Background: the rotor core of a small servo motor is a stack of identical sheets, 30.1 mm high, that carries eight magnets and turns at up to 6,000 rpm.

Requirements, with the shaft's axis as datum:
- Shaft seat 13.95 mm in diameter, with a keyway 3 mm wide whose floor lies 5.775 mm from the axis. 
- Eight flat-footed magnets, 8.6 mm wide, stand at 45° steps with their feet 11.7 mm from the axis. One is centred over the keyway.
- Magnets must find their places without a fixture.
- The core closes the magnets' flux path with little loss as they pass the stator's slots.
- Peak torque 2.5 N m.
- 2,580,000 sheets a year.

Flat magnet feet at eight equal steps make the outline an octagon, 23.4 mm across flats. I stamp it from 0.35 mm M270-35A: thin silicon steel keeps eddy currents from slot ripple small, and 86 sheets make the 30.1 mm. A compound die cuts bore and outline in one stroke, so that they run true to each other.

The iron between bore and flat is 4.7 mm deep. Half a magnet's width, 4.3 mm, sends its flux through it, so the iron works no harder than the magnet's foot.

A rib 0.9 mm wide stands 0.6 mm out at each corner and spaces the magnets, with about 0.06 mm to spare on each side.

The 14 mm bore leaves a thin film for the bond. A tab 2.9 mm wide and 1 mm deep clocks each sheet in the keyway. At peak the bond, which the keyway interrupts, sees 2,500 / 7 / 1,234 mm² = 0.29 MPa.

CAD program (build123d, mm):

```python
"""Rotor lamination."""

import math
from build123d import *

SHEET = 0.35
POLES, CORE_AF, CORE_BORE, CORE_RIB = 8, 23.4, 14, (0.9, 0.6)
TAB_W = 2.9
TAB_DEPTH = 1


def core_outline():
    """An octagon, with a rib at each corner to space the magnets."""
    with BuildSketch() as outline:
        RegularPolygon(CORE_AF / 2, POLES, major_radius=False, rotation=180 / POLES)
        with PolarLocations(CORE_AF / 2 / math.cos(math.pi / POLES), POLES, 180 / POLES):
            RectangleRounded(2 * CORE_RIB[1], CORE_RIB[0], 0.25)
    return outline.sketch


def core_bore():
    """With the tab that lies in the shaft's keyway."""
    with BuildSketch() as bore:
        Circle(CORE_BORE / 2)
        with Locations((CORE_BORE / 2, 0)):
            RectangleRounded(2 * TAB_DEPTH, TAB_W, 0.3, mode=Mode.SUBTRACT)
    return bore.sketch


with BuildPart() as lamination:
    with BuildSketch():
        add(core_outline())
        add(core_bore(), mode=Mode.SUBTRACT)
    extrude(amount=SHEET)

result = lamination.part
```
